The links of a small robot's track need a hinge pin, 212,000 a year. We press in all but the last one of each track, which students push in with simple hand tools. All go in from the track's outer edge.

Measure from the inner end of the joint, which is 42.5 mm long. One nylon link has a row of knuckles with a 1.1 mm hole along the full length. The other link's four tongues lie between them, at 4.1 to 7.9, 12.6 to 18.4, 23.5 to 27.6 and 34.3 to 38.8 mm, with 1.2 mm holes. The last knuckle runs from 39.0 to 42.5 mm and has a 0.3 mm chamfer at its mouth.

The tongues must swing freely on the pin, and it must not creep out or stand proud at either end. The track's pull reaches 36 N. Indoor air, sometimes humid.

The pin must hold in one link and run free in the other, so only its last 2.5 mm grips. There it swells to 1.15 mm and is knurled, for a tight fit in the 1.1 mm hole of the outer knuckle. That knuckle is 3.5 mm long, so the grip never reaches a tongue.

The rest is 1 mm wire, which slides through the knuckles and leaves 0.2 mm of play in the tongues. Four tongues give eight shear planes, so 36 N makes only about 6 MPa.

Stainless steel 304 wire doesn't rust in humid rooms. It is cut, pointed and headed cold, which suits this number and wastes almost nothing. The point tapers to 0.6 mm over 0.4 mm, to find its way from hole to hole. At 42 mm long, the pin lies inside the joint at both ends.

The model, in FreeCAD:

```python
"""Track pin. Its point is at z = 0, 0.3 mm inside the joint's inner end; z runs toward the outer edge."""

import FreeCAD as App
import Part
from FreeCAD import Vector

PIN_D = 1
PIN_L = 42
PIN_HEAD_D, PIN_HEAD_L = 1.15, 2.5  # knurled, tight in the outer knuckle


def turned(*profile):
    """A half section of (r, z) points, to revolve about z."""
    points = [Vector(r, 0, z) for r, z in profile]
    return Part.Face(Part.makePolygon(points + points[:1]))


PIN_PROFILE = [(0, 0), (PIN_D / 2 - 0.2, 0), (PIN_D / 2, 0.4), (PIN_D / 2, PIN_L - PIN_HEAD_L - 0.3), (PIN_HEAD_D / 2, PIN_L - PIN_HEAD_L), (PIN_HEAD_D / 2, PIN_L), (0, PIN_L)]

pin = turned(*PIN_PROFILE).revolve(Vector(0, 0, 0), Vector(0, 0, 1), 360)

result = pin
Part.show(result)
```
